Two levers, one at each side of a wall-saw carrier, swing a frame over a wall. This part joins their shaft stubs, so that both sides turn together.

- Each stub is of stainless 304 and has a spigot 49.9 mm in diameter and 80 mm long, behind a 64 mm collar. The collars' faces stand 1,400 mm apart.
- Each spigot has an 8 mm cross hole, 40 mm from its collar. The two holes must line up, as they set the levers' angle to each other.
- Torque: 1.1 kN·m from end to end, when one air cylinder pulls alone. Twist under 2°.
- Bending: up to 0.73 kN·m, as each cylinder pulls its lever with 6.9 kN, 106 mm inside the shaft's bearing.
- A cable roller turns close by: stay within 70 mm diameter.
- Dust; wiped down.
- Quantity: one a year.

The spigots fix a 50 mm bore and the collars a length of 1,400 mm. That leaves the outside diameter, and twist decides it. A 60 x 5 mm tube has a polar moment of 659,000 mm⁴ and twists 1.7° under 1.1 kN·m. A 56 x 3 mm tube would twist 3.3°. At 60 mm it also leaves a 2 mm step below the collar for the weld, and 5 mm to the room limit.

Shear stress is about 50 MPa in the plain tube, and about 55 MPa where the dowel holes take 16 mm out of the wall's circumference. Bending adds 67 MPa, or 82 MPa at the holes. Together they are equivalent to about 110 MPa in the plain tube and 126 MPa at the holes. Stainless 304 yields at about 205 MPa, so it bears that; it also welds to the stubs and needs no paint.

With square ends, the 2 mm step would take only a 2 mm fillet, with a throat of 1.4 mm. Torque and bending together would load it with about 230 MPa, where about 155 MPa is allowed. So each end has a 4 mm bevel at 45°, turned round its outside, which the weld fills; that brings the stress down to about 93 MPa.

The tube is sawn to length from honed cylinder tube in stainless 304, 60 mm outside with a 50 H8 bore; the usual kind is carbon steel, which would rust. The bore of common tube can stray by several tenths of a millimetre, and the spigots have only 0.1 mm of play. Both 8 mm cross holes, 40 mm from the ends, are reamed in one jig, so that dowels hold the stubs in line during welding.

The part in CadQuery (millimetres):

```python
"""Cross tube. Z runs along it from its middle; the stubs' collars meet its ends at z = -700 and z = 700."""

import cadquery as cq

CROSS_TUBE_D = 60
CROSS_TUBE_WALL = 5
CROSS_TUBE_Y = 700
SPIGOT_L = 80
STUB_DOWEL = 8
WELD_BEVEL = 4  # at 45 degrees round each end; the weld to the collar fills it

dowel_z = CROSS_TUBE_Y - SPIGOT_L / 2

dowel_holes = (
    cq.Workplane("YZ", origin=(-CROSS_TUBE_D / 2, 0, 0))
    .pushPoints([(0, -dowel_z), (0, dowel_z)])
    .circle(STUB_DOWEL / 2)
    .extrude(CROSS_TUBE_D)
)

result = (
    cq.Workplane("XY")
    .cylinder(2 * CROSS_TUBE_Y, CROSS_TUBE_D / 2)
    .edges("%CIRCLE")
    .chamfer(WELD_BEVEL)
    .faces(">Z")
    .workplane()
    .hole(CROSS_TUBE_D - 2 * CROSS_TUBE_WALL)
    .cut(dowel_holes)
)
```
